Please design the sliding sleeve that carries the spindle of a hand-fed pillar drill 60 mm down under 1,000 N of thrust. Heights are from the head's underside, with the sleeve up.

- Head: 47 mm bore, guiding from 0 to 115 with 0.03 mm play; the space ends at 125.
- Bearings: 6205 (52 x 15) from -24 to -9, 6201 (32 x 10) from 99 to 109. The spindle between them is up to 23 mm thick. Above 116 a 17 mm drive sleeve reaches in.
- Feed pinion: 17 teeth, module 1.5, axis at 37, and 34.75 mm behind ours.
- A 5.5 mm dog screw on the left, at 17, prevents turning and ends the stroke. Its tip is 20.55 mm from the axis.
- A 3 mm rubber ring cushions the return.
- A guard clamps round 60 mm, from -17 to -5.
- Lowered, a drift must pass through to the spindle's slot, 27 to 55.

5,000 a year.

The sleeve must guide, feed and house two bearings in line, so I turn it from C45 and grind the barrel and both seats.

- **Nose:** 60 mm across, as the guard needs, which leaves 4 mm of wall round the 6205. Thrust enters at the shoulder above that bearing, which the outer ring touches only from about 47 to 50 mm across, between its seal and its 1 mm edge chamfer: 1,000 N / 229 mm² = 4.4 MPa, little for C45.
- **Barrel:** 46.97 mm. It runs 14 mm past the upper bearing, bored 33 mm so that this bearing goes in from above. At full stroke 61 mm stays guided; without that skirt it would be 47 mm.
- **Bore:** 25 mm, 1 mm clear of the spindle all round.
- **Rack:** 17 gaps cut straight into the back. They leave 7.6 mm over the bore and 4.1 mm over the upper bearing.
- **Guide groove:** 5.6 mm wide. Its upper end meets the dog screw at 60 mm.
- **Drift slot:** 8 x 32 mm through both walls, turned 30 degrees from the left-right line. Straight across, it would cut into the guide groove.

The model, in FreeCAD:

```python
"""Quill. z = 0 is its lower end, 25 mm below the head's underside with the sleeve up; +y is the back, -x the left.

HEAD_Z, QUILL_Z, SPINDLE_Z, SHIM_Z and the two bearings' Z are heights above the floor.
"""

import math
import FreeCAD as App
import Part
from FreeCAD import Vector

STROKE = 60
NIP = 0.005
CLOSE_RUN = 0.03  # off a shaft that must run without shake
MODULE = 1.5
PRESSURE_ANGLE = 20
DOG_D = 5.5
HEAD_Z = 1285
FEED_Z = 37
GUIDE_Z = 17
GUIDE_DEPTH = 3
QUILL_D = 47
QUILL_L = 148
NOSE_D = 60
NOSE_H = 22
BUFFER_T = 3
QUILL_Z = HEAD_Z - BUFFER_T - NOSE_H
QUILL_GAPS, QUILL_BORE, QUILL_SLOT_W = range(-2, 15), 25, 8
QUILL_SKIRT_L, QUILL_SKIRT_BORE = 14, 33  # above the upper bearing the barrel runs on round the drive sleeve
SPINDLE_Z = 1254
SPINDLE_NOSE_H = 7
LOWER_BEARING_Z = SPINDLE_Z + SPINDLE_NOSE_H
RELIEF_W = 1.3
RELIEF_DEEP = 0.25
DRIFT_SLOT, DRIFT_TURN = (58, 86), -30
QUILL_MESH, QUILL_SLOT = HEAD_Z + FEED_Z - QUILL_Z, (DRIFT_SLOT[0] + 2 + SPINDLE_Z - QUILL_Z, DRIFT_SLOT[1] - 2 + SPINDLE_Z - QUILL_Z)
GUIDE_W, GUIDE_GROOVE = DOG_D + 0.1, (HEAD_Z + GUIDE_Z - QUILL_Z - 1, HEAD_Z + GUIDE_Z - QUILL_Z + STROKE - 0.05)
BEARINGS = {6201: (12, 32, 10, 18.4), 6202: (15, 35, 11, 21.4), 6203: (17, 40, 12, 24.4), 6205: (25, 52, 15, 33.6), 6902: (15, 28, 7, 19.2)}
SHIM_Z = QUILL_Z + QUILL_L - QUILL_SKIRT_L
UPPER_BEARING_Z = SHIM_Z - BEARINGS[6201][2]


def tan(degrees):
    return math.tan(math.radians(degrees))


def outline(points):
    """The face within a closed outline through the points."""
    return Part.Face(Part.makePolygon(points + points[:1]))


def rack_gap(tip, at):
    """One gap of the basic rack, whose teeth end at y = tip, centred on z = at."""
    half = lambda depth: math.pi * MODULE / 4 + (MODULE - depth) * tan(PRESSURE_ANGLE)
    deep, over = 2.25 * MODULE, -0.5
    points = [(tip - over, at - half(over)), (tip - over, at + half(over)), (tip - deep, at + half(deep)), (tip - deep, at - half(deep))]
    return outline([Vector(-QUILL_D, y, z) for y, z in points]).extrude(Vector(2 * QUILL_D, 0, 0))


def slot(ends, width, x, length):
    """An upright slot between two end centres, cut along x."""
    low, high = ends
    r = width / 2
    a, b = Vector(x, -r, low), Vector(x, r, low)
    c, d = Vector(x, r, high), Vector(x, -r, high)
    wire = Part.Wire([
        Part.Arc(a, Vector(x, 0, low - r), b).toShape(),
        Part.LineSegment(b, c).toShape(),
        Part.Arc(c, Vector(x, 0, high + r), d).toShape(),
        Part.LineSegment(d, a).toShape(),
    ])
    return Part.Face(wire).extrude(Vector(length, 0, 0))


def relieved(r, shoulder, way=1):
    """The points of a relief groove that leads from a shoulder to a ground seat."""
    return [(r - RELIEF_DEEP, shoulder), (r - RELIEF_DEEP, shoulder + way * RELIEF_W), (r, shoulder + way * RELIEF_W)]


def quill_blank():
    """The quill as it is turned."""
    r, nose, lower, upper = (QUILL_D - CLOSE_RUN) / 2, NOSE_D / 2, BEARINGS[6205], BEARINGS[6201]
    seat, large, small, bore = LOWER_BEARING_Z + lower[2] - QUILL_Z, (lower[1] - NIP) / 2, (upper[1] - NIP) / 2, QUILL_BORE / 2
    skirt, mouth, ledge = QUILL_SKIRT_BORE / 2, QUILL_L - QUILL_SKIRT_L, UPPER_BEARING_Z - QUILL_Z
    points = [(large + 0.5, 0), (nose - 0.5, 0), (nose, 0.5), (nose, NOSE_H - 0.5), (nose - 0.5, NOSE_H), *relieved(r, NOSE_H), (r, QUILL_L - 1), (r - 1, QUILL_L),
              (skirt, QUILL_L), (skirt, mouth + 1), (small, mouth), (small, ledge), (bore, ledge), (bore, seat + 2), (21, seat + 2), (21, seat), (large, seat), (large, 0.5)]
    return outline([Vector(x, 0, z) for x, z in points]).revolve(Vector(0, 0, 0), Vector(0, 0, 1), 360)


quill = quill_blank()
quill = quill.cut([rack_gap(QUILL_D / 2, QUILL_MESH + k * math.pi * MODULE) for k in QUILL_GAPS])
# guide groove; its upper end stops the stroke
quill = quill.cut(slot(GUIDE_GROOVE, GUIDE_W, -QUILL_D / 2, GUIDE_DEPTH))
# for the drift
drift_slot = slot(QUILL_SLOT, QUILL_SLOT_W, -QUILL_D, 2 * QUILL_D)
drift_slot.rotate(Vector(0, 0, 0), Vector(0, 0, 1), DRIFT_TURN)
quill = quill.cut(drift_slot)

result = quill
Part.show(result)
```
